Cooling water enters and leaves a feedthrough's housing through two short steel pipes. At each pipe's end we need a piece that takes the customer's 3/8 inch tube. That makes 400 a year for 200 units.

The pipe is 10.2 mm thick with a 5 mm bore. It ends in a taper thread R 1/8, which screws in 6 mm and is wrapped with sealing tape. The tube arrives in line with it and is held by a compression nut, 9/16-20, with its ferrule.

The pipe stands parallel to the unit's axis, 73 mm away from it, and the room ends at 105 mm. So there are 32 mm to the outside, spanners included.

Water flows at 2 l/min and 20 °C, at 6 bar at most, with inhibitor and under 25 ppm chloride. The whole loop may lose 0.5 bar, so don't add a narrow place. Fitters will tighten the nut against this piece, and the pipe must not turn with it.

Both ends follow standards, so what remains is to join them in a short piece that a spanner can hold. Hexagon bar of 16 mm, in 316, suits that: it is wide enough for the 14.29 mm thread, and its flats need no milling.

The hexagon is 14.5 mm long and contains the whole pipe thread, 9 mm deep with its drill hole ending at 11.3 mm. The wall round that thread is 3.1 mm. A spanner on the hexagon takes the nut's torque, so the pipe stays put.

The other end has the 9/16-20 thread, a cone for the ferrule and a 9.6 mm socket, 11 mm deep, on whose floor the tube stops. The thinnest wall under pressure is in the thread's relief, 1.4 mm; 6 bar loads it with 0.6 x 4.8 / 1.4 = 2 N/mm².

Between the two ends the bore is 7.1 mm. That is wider than the pipe's 5 mm, so the adapter is not the narrow place. Overall length is 27 mm.

CAD program (CadQuery, mm):

```python
"""Pipe adapter."""

from math import cos, radians, tan
import cadquery as cq

R_1_8 = (9.73, 0.907)  # pipe thread, ISO 7-1: taper R in parallel Rp
R_1_8_DRILL = 8.8
TUBE_FITTING = (14.29, 1.27)  # 9/16-20 of a 3/8 inch compression fitting
SMALL_AF, PIPE_ADAPTER_HEX, PIPE_ADAPTER_L, PIPE_ADAPTER_TAP = 16, 14.5, 27, 9
ADAPTER_BORE = 7.1


def hole(d, depth):
    return cq.Workplane("XY").circle(d / 2).extrude(depth)


def tap_room(thread):
    """Drilled depth under a blind thread."""
    return min(2.5 * thread[1], 3)


def hexagon(across_flats):
    """The hexagon bar that the piece is trimmed to."""
    return cq.Workplane("XY").polygon(6, across_flats / cos(radians(30))).extrude(100, both=True)


def hex_rows(across_flats, start, end):
    """Profile of a hexagon's blank, chamfered at 30 degrees."""
    inner, outer = across_flats - 0.4, 1.2 * across_flats
    rise = (outer - inner) / 2 * tan(radians(30))
    return [(inner, start), (outer, start + rise), (outer, end - rise), (inner, end)]


def fitting_rows(start, end):
    """The 3/8 inch compression end: relief, thread, ferrule cone and tube socket."""
    d = TUBE_FITTING[0]
    return [(12.4, start), (12.4, start + 2.5), (d, start + 2.5), (d, end - 0.8), (d - 2 * 0.8, end),
            (11.8, end), (9.6, end - 3), (9.6, end - 11), (ADAPTER_BORE, end - 11)]


PIPE_ADAPTER = [(ADAPTER_BORE, 0), *hex_rows(SMALL_AF, 0, PIPE_ADAPTER_HEX), *fitting_rows(PIPE_ADAPTER_HEX, PIPE_ADAPTER_L)]

result = (
    cq.Workplane("XZ")
    .polyline([(d / 2, z) for d, z in PIPE_ADAPTER])
    .close()
    .revolve(360, (0, 0), (0, 1))
    .intersect(hexagon(SMALL_AF))
    .cut(hole(R_1_8[0], PIPE_ADAPTER_TAP))
    .cut(hole(R_1_8_DRILL, PIPE_ADAPTER_TAP + tap_room(R_1_8)))
)
```
